The two front legs of a therapy robot bend outward round a wheelchair, and each carries a table column. Design the top plate of the right leg; the left leg is its mirror image. 120 a year.

Origin at the middle of the leg's root joint, x to the right, y to the rear, mm:
- The leg leaves at 45° between +x and -y, turns at (247.3, -247.3) on a 130 radius, then runs along -y to y = -520. A 3 mm band, 90 wide outside and with its two toe corners rounded to 42 outside, is welded round it, and an 8 mm root plate closes its start.
- Castor boss with a 24 spigot at (247.3, -487.9), up to 860 N; foot post with a 16 spigot at (247.3, -279.9).
- Column at (247.3, -384.9): M8 threads at ±18, ±52, with 73 N m of forward tilt. The left one takes a cable, 34 in front of its centre.
- Screws of 3.5 for a cover at (42.4, -42.4), (176.8, -176.8), (220.3, -472.9), (274.3, -472.9).
- M4 cable clips underneath at (88.4, -123.7) and (183.8, -219.2).

Since the legs are mirror images, I keep every feature square through the plate. Then one laser-cut blank, turned over, serves both sides.

The material is 8 mm S235, which welds to the band, root, boss and post. Width is 83.8 mm: the band's 90 less 3 mm of sheet and 0.1 of fit-up on each side. The plate starts 8 mm out from the joint, behind the root plate.

Boss and post locate by their spigots in holes of 24.4 and 16.4, so they stand in place before welding. The column's tilt puts 73 / (0.104 x 2) = 350 N on each of its rear bolts, which go up through 9 mm holes. A 16 mm hole lets the cable into the column. The cover holes are 4.5 mm, and the two clip holes are tapped M4 in a jig, right through, so that they work from either face.

CAD program (FreeCAD, mm):

```python
"""Front leg plate, drawn about the robot's origin: the middle of the root joint lies at x = 210.7, y = -155.1, and z = 0 is the plate's underside."""

import math
import FreeCAD as App
import Part
from FreeCAD import Vector

PLATE_T, SKIRT_T, WELD_GAP = 8, 3, 0.1
KNEE_Y = -8
KNEE_ANGLE = 45
KNEE_LENGTH = 253
LEG_W, LEG_R, TOE_R = 90, 130, 42
LEG_X, TOE_Y = 458, -675
CASTOR_IN, FRONT_FOOT_Y = 32, -435
BOSS_SPIGOT = 24
POST_SPIGOT = 16
CLIPS_ALONG = (150, 285)
CLIP_ASIDE = 14
CLIP_REACH = 11
TABLE_COLUMN_Y = -540
COLUMN_FEET = [(x, y) for x in (-18, 18) for y in (-52, 52)]  # M8
COLUMN_WAY_Y = -34
CLEAR = {8: 9}
TAPPING_CLEAR = 4.5


def polar(r, angle, centre):
    return centre + Vector(r * math.cos(math.radians(angle)), r * math.sin(math.radians(angle)), 0)


def tan(angle):
    return math.tan(math.radians(angle))


def holes(points, d):
    return [Part.makeCylinder(d / 2, PLATE_T, p) for p in points]


KNEE_TIP = Vector(0, KNEE_Y, 0)
KNEE_END = polar(KNEE_LENGTH, -KNEE_ANGLE, KNEE_TIP)
FRONT_ROOT = polar(LEG_W / 2, 90 - KNEE_ANGLE, KNEE_END)
LEG_BEND_Y = FRONT_ROOT.y - (LEG_X - FRONT_ROOT.x) * tan(KNEE_ANGLE)
ROOT_FRAME = App.Placement(FRONT_ROOT, App.Rotation(Vector(0, 0, 1), -KNEE_ANGLE))


def from_root(along, aside=0):
    """A point along the leg from its root, and to the left of its axis."""
    return ROOT_FRAME.multVec(Vector(along, aside, 0))


FRONT_COVER_SCREWS = [from_root(60), from_root(250), Vector(LEG_X - 27, TOE_Y + 47, 0), Vector(LEG_X + 27, TOE_Y + 47, 0)]

# The plate lies inside the skirt, with a gap for the weld
inset = SKIRT_T + WELD_GAP
half_w = LEG_W / 2 - inset
toe_r = TOE_R - inset
toe_y = TOE_Y + inset
left_x, right_x = LEG_X - half_w, LEG_X + half_w

# Both sides of the bend share one centre
turn = 90 - KNEE_ANGLE
bend = Vector(LEG_X - LEG_R, LEG_BEND_Y - LEG_R * tan(turn / 2), 0)
inner = [polar(LEG_R - half_w, a, bend) for a in (turn, turn / 2, 0)]
outer = [polar(LEG_R + half_w, a, bend) for a in (0, turn / 2, turn)]
toe_left = [polar(toe_r, a, Vector(left_x + toe_r, toe_y + toe_r, 0)) for a in (180, 225, 270)]
toe_right = [polar(toe_r, a, Vector(right_x - toe_r, toe_y + toe_r, 0)) for a in (270, 315, 360)]
root_inner, root_outer = from_root(PLATE_T, -half_w), from_root(PLATE_T, half_w)

outline = Part.Wire([
    Part.LineSegment(root_inner, inner[0]).toShape(),
    Part.Arc(*inner).toShape(),
    Part.LineSegment(inner[2], toe_left[0]).toShape(),
    Part.Arc(*toe_left).toShape(),
    Part.LineSegment(toe_left[2], toe_right[0]).toShape(),
    Part.Arc(*toe_right).toShape(),
    Part.LineSegment(toe_right[2], outer[0]).toShape(),
    Part.Arc(*outer).toShape(),
    Part.LineSegment(outer[2], root_outer).toShape(),
    Part.LineSegment(root_outer, root_inner).toShape(),
])
plate = Part.Face(outline).extrude(Vector(0, 0, PLATE_T))

cutters = holes([Vector(LEG_X, TOE_Y + CASTOR_IN, 0)], BOSS_SPIGOT + 0.4)
cutters += holes([Vector(LEG_X, FRONT_FOOT_Y, 0)], POST_SPIGOT + 0.4)
cutters += holes([Vector(LEG_X + x, TABLE_COLUMN_Y + y, 0) for x, y in COLUMN_FEET], CLEAR[8])
cutters += holes([Vector(LEG_X, TABLE_COLUMN_Y + COLUMN_WAY_Y, 0)], 16)
cutters += holes(FRONT_COVER_SCREWS, TAPPING_CLEAR)
cutters += holes([from_root(along, -CLIP_ASIDE - CLIP_REACH) for along in CLIPS_ALONG], 4)

result = plate.cut(cutters)
Part.show(result)
```
